A 1.65 kg robot without balance sensors has to stand on one foot. Design the left foot's base, which also carries the servo that tilts the ankle sideways. Datum: that servo's shaft, which runs fore and aft; x outward, z up.

- Case from x -10 to 30, 20 mm high, faces 19 mm ahead of and 20.5 mm behind the datum. Holes of 1.6 mm for 2 mm tapping screws, as (x, z): front (20.5, ±7), (27.5, 0); rear (13.5, ±7), (27.5, ±7).
- Discs of 20 mm turn at both faces. Outside them, 25.5 to 27 mm from the middle, round bracket ends of 11 mm radius swing.
- Both ends belong to one bracket. Its flat middle, 22 mm wide, lies 21 mm above the shaft and reaches 27 mm to either side. It tilts up to 60° inward and 24° outward.
- The right foot's shaft is 61 mm away, and its base is this one mirrored.
- Keep the shaft low; 1 mm grip pads go underneath.
- The full 16 N may rest on any edge. A foot held by hand stalls the servo at 1.67 N m.
- 1,000 a year.

Height comes first. The bracket ends reach 11 mm below the shaft, so the sheet's top lies at 12 mm, leaving 1 mm. With 1.5 mm of sheet the underside is at 13.5.

The base is 78 × 148 mm. Inward it can reach only 26 mm, which leaves 9 mm between the feet, so the rest goes outward, to 52 mm.

The servo's two tabs are folded up out of a window beneath it, so the foot stays one piece of 5052-H32 aluminium, laser cut and bent, with nothing to join. The tabs start at x 11, 1 mm outside the discs, and take two screws each. If the two front screws, 9.9 mm apart, bear a stall alone, each carries 169 N, or 169 / (2 × 1.5) = 56 MPa of bearing pressure.

The window leaves strips of 10.5 and 14.5 mm beside it. Rims along the outer edges and lips on the window's sides stiffen them. Midway the rims dip from 3 to 7.5 mm below the shaft, so that the bracket's flat middle, tilted 60° inward, clears the inner one by 2 mm.

The blank sets the window's outer edge. Laid flat, the outer lip is 3.3 + 3 = 6.3 mm long. From an edge at x 36.5 it would end at x 30.2, just where the tabs' edges lie, with no room for a cut between them. The edge therefore lies at x 37.5, which gives a gap of 1 mm.

The model, in CadQuery:

```python
"""Left sole. Rims along both sides; the tabs that hold the servo, and two lips, are folded out of a window under it."""

import math
import cadquery as cq

SOLE_SHEET = 1.5  # it bears a stalled servo or a knock
SOLE_BEND = 2 * SOLE_SHEET
SCREW_HOLE = 2.4
DRIVE_FACE, REAR_FACE = 19, -20.5
CASE_PLAY = 0.2  # of a U bracket over a case: it seats on the drive face, and the rear screws close the rest
MOUNT_X, MOUNT_PITCH = 20.5, 7
SOLE_Z = -13.5
SOLE_X, SOLE_Y = 13, 3.5  # its middle
SOLE_HALF_W, SOLE_HALF_L = 39, 74
SOLE_TOE, SOLE_CORNER = 19.5, 64
RIM_HIGH, RIM_LOW, RIM_TOP_END, RIM_NOTCH = 10.5, 6, 53.5, (21.5, 16)
SOLE_HOLES, SOLE_HOLE_D = (30, 63), 3
WINDOW_X, WINDOW_LIP = (-15.5, 37.5), 35  # the window; in the flat blank its outer lip ends 1 mm from the tabs
TAB_X, TAB_TOP = (11, 30.2), 2.8


def fold(sheet, at, way, width, thickness):
    """A bend at the edge of a sheet, toward its +z, and the plane of the flange: x along the bend, y away from it."""
    along = (way[1], -way[0], 0)
    outer, mid = 2 * thickness, math.sqrt(0.5)
    bend = (
        cq.Workplane(cq.Plane(sheet.toWorldCoords((*at, 0)), xDir=(*way, 0), normal=along))
        .moveTo(0, 0)
        .threePointArc((outer * mid, outer * (1 - mid)), (outer, outer))
        .lineTo(thickness, outer)
        .threePointArc((thickness * mid, outer - thickness * mid), (0, thickness))
        .close()
        .extrude(width / 2, both=True)
    )
    origin = sheet.toWorldCoords((at[0] + way[0] * outer, at[1] + way[1] * outer, outer))
    return bend, cq.Plane(origin, xDir=along, normal=(-way[0], -way[1], 0))


def both_sides(points):
    """Corners on one side of the y axis, followed by their mirror images."""
    return points + [(-x, y) for x, y in reversed(points) if x]


SOLE_FRONT_MOUNTS = [(MOUNT_X + MOUNT_PITCH, 0), (MOUNT_X, -MOUNT_PITCH)]
SOLE_REAR_MOUNTS = [(MOUNT_X + way * MOUNT_PITCH, -MOUNT_PITCH) for way in (1, -1)]
SOLE_FLAT = SOLE_HALF_W - SOLE_BEND

sheet = cq.Plane(origin=(SOLE_X, SOLE_Y, SOLE_Z))
x0, x1 = (x - SOLE_X for x in WINDOW_X)
y0, y1 = -DRIVE_FACE - SOLE_BEND - SOLE_Y, CASE_PLAY - REAR_FACE + SOLE_BEND - SOLE_Y
tab_x, tab_w = sum(TAB_X) / 2, TAB_X[1] - TAB_X[0]

sole = (
    cq.Workplane(sheet)
    .polyline(both_sides([(SOLE_TOE, -SOLE_HALF_L), (SOLE_FLAT, -SOLE_CORNER), (SOLE_FLAT, SOLE_CORNER), (SOLE_TOE, SOLE_HALF_L)]))
    .close()
    .extrude(SOLE_SHEET)
    .moveTo((x0 + x1) / 2, (y0 + y1) / 2)
    .rect(x1 - x0, y1 - y0)
    .cutThruAll()
    .pushPoints([(x, (y0 + y1 + way * (WINDOW_LIP + SOLE_SHEET)) / 2) for x in (x0, x1) for way in (1, -1)])
    .slot2D(SOLE_BEND, SOLE_SHEET)
    .cutThruAll()
    .pushPoints([(tab_x - SOLE_X + way * (tab_w + SOLE_SHEET) / 2, y) for way in (1, -1) for y in (y0, y1)])
    .slot2D(SOLE_BEND, SOLE_SHEET, 90)
    .cutThruAll()
    .pushPoints([(x * SOLE_HOLES[0], y * SOLE_HOLES[1]) for x in (1, -1) for y in (1, -1)])
    .circle(SOLE_HOLE_D / 2)
    .cutThruAll()
)

for side in (1, -1):
    bend, plane = fold(sheet, (side * SOLE_FLAT, 0), (side, 0), 2 * SOLE_CORNER, SOLE_SHEET)
    rim = (
        cq.Workplane(plane)
        .polyline(both_sides([(SOLE_CORNER, 0), (RIM_TOP_END, RIM_HIGH - SOLE_BEND), (RIM_NOTCH[0], RIM_HIGH - SOLE_BEND), (RIM_NOTCH[1], RIM_LOW - SOLE_BEND)]))
        .close()
        .extrude(SOLE_SHEET)
    )
    sole = sole.union(bend).union(rim)

for x, way in ((x0, 1), (x1, -1)):
    bend, plane = fold(sheet, (x, (y0 + y1) / 2), (way, 0), WINDOW_LIP, SOLE_SHEET)
    lip = cq.Workplane(plane).moveTo(0, SOLE_BEND / 2).rect(WINDOW_LIP, SOLE_BEND).extrude(SOLE_SHEET)
    sole = sole.union(bend).union(lip)

tab_h = TAB_TOP - SOLE_Z - SOLE_BEND
for y, way, mounts in ((y0, 1, SOLE_FRONT_MOUNTS), (y1, -1, SOLE_REAR_MOUNTS)):
    bend, plane = fold(sheet, (tab_x - SOLE_X, y), (0, way), tab_w, SOLE_SHEET)
    tab = (
        cq.Workplane(plane)
        .moveTo(0, tab_h / 2)
        .rect(tab_w, tab_h)
        .pushPoints([(way * (x - tab_x), z - SOLE_Z - SOLE_BEND) for x, z in mounts])
        .circle(SCREW_HOLE / 2)
        .extrude(SOLE_SHEET)
    )
    sole = sole.union(bend).union(tab)

result = sole
```
